The elbow motor of a spray robot sticks out of the open end of a round drum and has to be closed in against overspray and hosed water. Datum: the cover's sealing face, centred on the motor.
- Drum: rim 184 mm outside, cast bore 156, six M5 threads on a 169 mm circle, one of them in line with the motor's plug. A flat rubber gasket lies between.
- Motor: 80 mm square with cut corners up to 19 mm above the sealing face, then a round encoder, 62 mm across, up to 49 mm. On one side its plug reaches 52 mm from the centre, up to 42 mm high.
- The motor warms up in use.
- The cover comes off for service with a hex key.
- Yearly need: 200.

I cast it in A356: 200 a year is too few for a die, and aluminium passes on the motor's heat. The hood is eight-sided to match the motor's body. A round one of the same width would lie closer and clear the motor too, so the shape is a matter of looks; it still leaves the rim free for the screws.

Walls and roof are about 4 mm, with 2° of draft. Inside, the flats are about 55 mm from the centre at the plug's height, so the plug clears by 3 mm. The hood is 74 mm high, which leaves about 21 mm above the motor.

The flange is 8 mm thick under the six M5 heads, so it presses the gasket between screws that are 84.5 mm apart. Spot faces of 10 mm give the heads a flat seat on the raw casting. Apart from the holes, only the sealing face is machined; the rest stays as cast and is painted.

CAD program (FreeCAD, mm):

```python
"""Drum cover."""

import math
import FreeCAD as App
import Part
from FreeCAD import Vector

STOCK = 3
BLEND = 3
CLEAR = {5: 5.5}


def polar(r, degrees):
    return r * math.cos(math.radians(degrees)), r * math.sin(math.radians(degrees))


def circle_of(count, pcd, first=0):
    return [polar(pcd / 2, first + 360 * k / count) for k in range(count)]


DRUM_R = 94
DRUM_SPOTS = circle_of(6, 169, 0)
COVER_WALL, COVER_FLANGE = 4, 8
DRUM_COVER_HEIGHT, DRUM_COVER_HALF, DRUM_COVER_FACET = 74, 58, 24


def octagon(half, facet, r, z):
    """A square outline with cut corners, every corner rounded."""
    s = half - facet
    corners = [Vector(x, y, z) for x, y in (
        (s, -half), (half, -s), (half, s), (s, half),
        (-s, half), (-half, s), (-half, -s), (-s, -half))]
    arcs = []
    for k, p in enumerate(corners):
        a = (corners[k - 1] - p).normalize()
        b = (corners[(k + 1) % 8] - p).normalize()
        setback = r * math.tan(math.radians(22.5))
        middle = p + (a + b).normalize() * (r / math.cos(math.radians(22.5)) - r)
        arcs.append((p + a * setback, middle, p + b * setback))
    edges = []
    for k, (start, middle, end) in enumerate(arcs):
        edges.append(Part.Arc(start, middle, end).toShape())
        edges.append(Part.LineSegment(end, arcs[(k + 1) % 8][0]).toShape())
    return Part.Wire(edges)


def drafted(half, facet, r, high, edge, draft):
    """An octagonal solid that narrows from z = 0 up to high, its far edges rounded."""
    by = high * math.tan(math.radians(draft))
    bottom = octagon(half, facet, r, 0)
    top = octagon(half - by, facet - by * (2 - math.sqrt(2)), r - by, high)
    solid = Part.makeLoft([bottom, top], True, True)
    return solid.makeFillet(edge, [e for e in solid.Edges if abs(e.CenterOfMass.z - high) < 1e-4])


def drum_cover_outside():
    top = COVER_FLANGE + 1.5
    flange = Part.makeCone(DRUM_R - 1.5, DRUM_R - 2, top + STOCK, Vector(0, 0, -STOCK))
    flange = flange.makeFillet(3, [e for e in flange.Edges if abs(e.CenterOfMass.z - top) < 1e-4])
    body = drafted(DRUM_COVER_HALF + 3, DRUM_COVER_FACET, 12, DRUM_COVER_HEIGHT, edge=6, draft=2)
    cover = flange.fuse(body).removeSplitter()
    # the foot of the body on the flange, without the flange's own rim
    foot = [e for e in cover.Edges if abs(e.CenterOfMass.z - top) < 1e-4 and e.Length < DRUM_R]
    return cover.makeFillet(BLEND, foot)


def drum_cover_room():
    room = drafted(DRUM_COVER_HALF + 3 - COVER_WALL, DRUM_COVER_FACET - 2, 9,
                   DRUM_COVER_HEIGHT - COVER_WALL + STOCK + 1, edge=4, draft=2)
    return room.translated(Vector(0, 0, -STOCK - 1))


cover = drum_cover_outside()
cover = cover.cut(drum_cover_room())
cover = cover.cut(Part.makeCylinder(DRUM_R + 2, 2 * STOCK, Vector(0, 0, -2 * STOCK)))
for x, y in DRUM_SPOTS:
    hole = Part.makeCylinder(CLEAR[5] / 2, COVER_FLANGE + STOCK, Vector(x, y, -STOCK))
    spotface = Part.makeCylinder(10 / 2, 3, Vector(x, y, COVER_FLANGE))
    cover = cover.cut(hole.fuse(spotface))

result = cover
Part.show(result)
```
